Between the two gear stages of a chain hoist runs a layshaft with a slip clutch on it. Distances are from the housing's gear-side face, outwards.
- A 608 bearing (8 × 22 × 7) sits 0 to 7 mm inside the face, and another from 34.5 to 41.5 outside it.
- The shaft drives a gear of module 1, 78 teeth, shift -0.3, lying from 3 to 17, at 47 mm centre distance. The ratio is 4.875.
- The clutch pack starts at 18 and is 15.4 long with its M12 × 1 nut. Its two steel plates have 12.2 mm bores with flats 10.2 apart and must turn with the shaft; the gear between them runs on a 12 mm bush.
- The clutch slips at 4.4 Nm.
- It runs in grease, both ways; 100 a year.

The ratio gives 16 teeth. With shift +0.3 their root is 14.1 mm across, so a separate pinion on a 12 mm shaft would have 1 mm left under the teeth. I cut the teeth on the shaft itself.

It is turned from 16MnCr5 and hobbed. Only the pinion is case-hardened, which leaves the thread tough. The pinion is 16 wide and overlaps its 14 mm mate by 1 mm at each side. Its outer end is the shoulder that the clutch pack is pressed against.

The clutch length is 12 mm with two flats 10 apart, running through the M12 × 1 thread, so the plates slide on over it. Taken as a 10 mm round, it sees 22 MPa of torsion at 4.4 Nm.

Both 8 mm seats are ground for a light press fit. Their shoulders, 11 and 12 mm, touch only the bearings' inner rings.

The part in build123d (millimetres):

```python
"""Layshaft. The housing's gear-side face is at z = -48, and outwards is toward -z."""

import math
from build123d import *

LEAD_IN = 0.5
SEAT_FIT = 0.008
SEAM = 48
LAY_PINION = (1, 16, 0.3)
BACKLASH = 0.06
LAY_TEETH = (-66, -50)
LAY_SEAT = 12
LAY_FLATS = 10
LAY_SHOULDER = -82.5
LAYSHAFT = (LAY_SHOULDER - 7, [(8 + SEAT_FIT, LAY_SHOULDER), (LAY_SEAT, LAY_TEETH[0]), (18.6, LAY_TEETH[1]), (11, -SEAM), (8 + SEAT_FIT, 7 - SEAM)])
Z = Vector(0, 0, 1)


def polar(r, degrees):
    return r * math.cos(math.radians(degrees)), r * math.sin(math.radians(degrees))


def corner(before, at, after, r):
    """Start, middle and end of the arc that rounds a corner."""
    a, b = (before - at).normalized(), (after - at).normalized()
    half = math.acos(a.dot(b)) / 2
    return [at + a * (r / math.tan(half)), at + (a + b).normalized() * (r / math.sin(half) - r), at + b * (r / math.tan(half))] if r > 0 else [at]


def chained(runs):
    """Straights between the given points and arcs, as one wire."""
    edges = []
    for run, following in zip(runs, runs[1:]):
        edges += [Edge.make_three_point_arc(*run)] if len(run) == 3 else []
        edges += [Edge.make_line(run[-1], following[0])] if (run[-1] - following[0]).length > 1e-6 else []
    return Wire(edges)


def outline(corners, inset=0):
    """A sketch through corners (x, y, radius), anticlockwise, moved inward by inset."""
    points, moved, radii = [Vector(c[0], c[1]) for c in corners], [], []
    for k, (at, c) in enumerate(zip(points, corners)):
        a, b = (at - points[k - 1]).normalized(), (points[(k + 1) % len(points)] - at).normalized()
        moved.append(at + Z.cross(a + b) * (inset / (1 + a.dot(b))))
        radii.append(c[2] - inset * math.copysign(1, a.cross(b).Z) if len(c) > 2 else 0)
    runs = [corner(moved[k - 1], at, moved[(k + 1) % len(moved)], radii[k]) for k, at in enumerate(moved)]
    return Face(chained(runs + runs[:1]))


def oblong(x0, x1, y0, y1, r=0):
    return outline([(x0, y0, r), (x1, y0, r), (x1, y1, r), (x0, y1, r)])


def prism(sketch, start, end, plane=Plane.XY, mode=Mode.ADD):
    extrude(plane.offset(start) * sketch, end - start, dir=plane.z_dir, mode=mode)


def block(x0, x1, y0, y1, z0, z1, r=0, mode=Mode.ADD):
    prism(oblong(x0, x1, y0, y1, r), z0, z1, mode=mode)


def spun(profile, place=Pos(), mode=Mode.ADD):
    """A profile (r, z, radius) revolved about the place's z."""
    revolve(place * (Plane.XZ * outline(profile)), place.z_axis, mode=mode)


def shaft_profile(start, steps):
    """The outline (r, z) of a stepped shaft, chamfered at both ends."""
    points, z = [], start
    for d, end in steps:
        points, z = points + [(d / 2, z), (d / 2, end)], end
    (first, _), (last, _) = points[0], points[-1]
    return [(first - LEAD_IN, start), (first, start + LEAD_IN), *points[1:-1], (last, z - LEAD_IN), (last - LEAD_IN, z)]


def shaft(start, steps):
    spun([(0, start), *shaft_profile(start, steps), (0, steps[-1][1])])


def tip_radius(module, teeth, shift):
    return module * (teeth / 2 + 1 + shift)


def gear_outline(module, teeth, shift):
    """Involute teeth of 20 degrees, one of them on +x."""
    angle, pitch = math.radians(20), module * teeth / 2
    base, root, tip = pitch * math.cos(angle), pitch + module * (shift - 1.25), tip_radius(module, teeth, shift)
    thickness = module * (math.pi / 2 + 2 * shift * math.tan(angle)) - BACKLASH

    def half(r):
        roll = math.acos(min(base / r, 1))
        return math.degrees(thickness / (2 * pitch) + math.tan(angle) - angle - math.tan(roll) + roll)

    low = root + 0.3 * module
    foot, flank, runs = half(low) + math.degrees(0.2 * module / root), (low, (low + tip) / 2, tip), []
    for k in range(teeth):
        turn = 360 * k / teeth
        runs += [[polar(root, turn - foot)], [polar(r, turn - half(r)) for r in flank], [polar(r, turn + half(r)) for r in flank[::-1]], [polar(root, turn + foot)]]
    return Face(chained([[Vector(p) for p in run] for run in runs + runs[:1]]))


def cut_teeth(gear, z0, z1):
    reach = tip_radius(*gear) + 1
    prism(oblong(-reach, reach, -reach, reach) - gear_outline(*gear), z0, z1, mode=Mode.SUBTRACT)


with BuildPart() as layshaft:
    shaft(*LAYSHAFT)
    cut_teeth(LAY_PINION, *LAY_TEETH)
    for side in (1, -1):  # the flats drive the clutch plates
        block(*sorted((side * LAY_FLATS / 2, side * LAY_SEAT)), -LAY_SEAT, LAY_SEAT, LAY_SHOULDER, LAY_TEETH[0], mode=Mode.SUBTRACT)

result = layshaft.part
```
